A two-jaw crate gripper has a housing of two flat sides, 125 mm apart, with the jaws and their cylinder between them. Design the side.

Datum: x forward along the cylinder's axis, from the line through the outer jaw pivots; y across, symmetric.
- back plate, 280 wide, at x = −133
- jaw pins, 20 mm: (0, ±125) and (33, ±80); up to 25 kN on each outer pin, over both sides
- 25 mm cross pin, driven by the cylinder with 31 kN and guided by the sides, travels from x = 261 to 295
- nose plate, 56 wide, at x = 322
- each jaw swings from 3 to 22° out from straight ahead; 102 mm from its outer pin it has collars, 42 mm across, which stand out into the plane of the sides
- two spacer posts, M8 ends: (138, ±40)
- valve block, M8: (−75, ±52); cover, M8: (−97, ±140) and (90, ±80)
- two 8 mm hoses enter at (16, ±18).

It bumps against rubble. 300 a year; top and bottom should be one part.

One 9.5 mm S355 plate, laser-cut, holds all centres, so both jaws close evenly without setting. Its pin holes are cut undersize, and drilled in line through both sides once the housing is welded. Half of 25 kN on a 20 mm pin is 12,500 / (20 × 9.5) = 66 MPa, which the plate bears without help.

The cross pin runs in a slot, 25.4 mm wide. Its length is the 34 mm travel plus the pin and 1 mm spare at each end, so the cylinder's own stops act first and the pin never hammers the plate. In front of the slot 13.5 mm remain, and the nose plate welded across there closes the end.

The plate is widest, 324 mm, round the jaw pivots and the cover's screws. Ahead of them it narrows to 116 mm, to make room for the collars on the jaws: with the jaws at 3° they pass its slanting edge by 5 mm.

The hose opening is 70 mm across and 30 long, so that both hoses pass with their fittings. Posts get 9 mm clearance holes; valve and cover get M8 threads, tapped in both plates to keep them alike.

CAD program (CadQuery, mm):

```python
"""Housing plate."""

import math
import cadquery as cq

T10 = 9.53


def polar(radius, angle, about=(0, 0)):
    return (about[0] + radius * math.cos(math.radians(angle)), about[1] + radius * math.sin(math.radians(angle)))


def both_y(half):
    """A symmetric outline from its -y half, which runs toward +x."""
    return [*half, *[(x, -y) for x, y in reversed(half)]]


JAW_RANGE = (3, 22)  # from straight ahead
POST_HOLE = 9
SLIDER_PIN = 25
JAW_PIN_HOLE = 20.24  # stock inch drill
GRIP_BACK = -133
OUTER_PIVOT = (0, 125)
INNER_OFFSET = (33, -45)
DRIVE_PIN = 102
DRIVE_LINK = 233
INNER_PIVOT = (OUTER_PIVOT[0] + INNER_OFFSET[0], OUTER_PIVOT[1] + INNER_OFFSET[1])
NOSE_X, NOSE_HALF, POSTS = 322, 28, [(138, -40), (138, 40)]
HOUSING = both_y([(GRIP_BACK, -135), (-95, -162), (42, -160), (130, -58), (272, -58), (NOSE_X, -NOSE_HALF)])
GRIP_COVER = [(-125, 124), (-80, 124), (116, 54)]  # its side in plan
COVER_FOOT, GRIP_VALVE_BOLTS = 16, [(-75, -52), (-75, 52)]
GRIP_HOSE_X = 16


def heading(a, b):
    return math.degrees(math.atan2(b[1] - a[1], b[0] - a[0]))


def beside(a, b, along, out):
    """The point that far along the line from a to b, and out to its left."""
    angle = heading(a, b)
    return polar(out, angle + 90, polar(along, angle, a))


def slider(angle):
    """Where the gripper's slider pin stands, with the jaws at that angle."""
    x, y = polar(DRIVE_PIN, angle, OUTER_PIVOT)
    return x + math.sqrt(DRIVE_LINK**2 - y**2)


def mirrored(spots):
    return [(x, s * y) for x, y in spots for s in (1, -1)]


SLIDER_TRAVEL = (slider(JAW_RANGE[1]), slider(JAW_RANGE[0]))
GRIP_COVER_FEET = [beside(*GRIP_COVER[k : k + 2], along, COVER_FOOT) for k, along in ((0, 28), (1, 175))]

a, b = SLIDER_TRAVEL

plate = (
    cq.Workplane("XY")
    .polyline(HOUSING)
    .close()
    .extrude(T10)
    .edges("|Z")
    .filter(lambda e: abs(e.Center().y) > 159)
    .fillet(15)
    .edges("|Z")
    .filter(lambda e: abs(abs(e.Center().y) - 58) < 0.01)
    .fillet(10)
)

result = (
    plate.faces(">Z")
    .workplane(origin=(0, 0, T10))
    .pushPoints(mirrored([OUTER_PIVOT, INNER_PIVOT]))
    .hole(JAW_PIN_HOLE)
    .pushPoints(POSTS)
    .hole(POST_HOLE)
    .pushPoints(mirrored(GRIP_COVER_FEET) + GRIP_VALVE_BOLTS)
    .hole(8)
    .pushPoints([((a + b) / 2, 0)])
    .slot2D(b - a + SLIDER_PIN + 2, SLIDER_PIN + 0.4)
    .cutThruAll()
    .pushPoints([(GRIP_HOSE_X, 0)])
    .slot2D(70, 30, 90)  # hose way
    .cutThruAll()
)
```
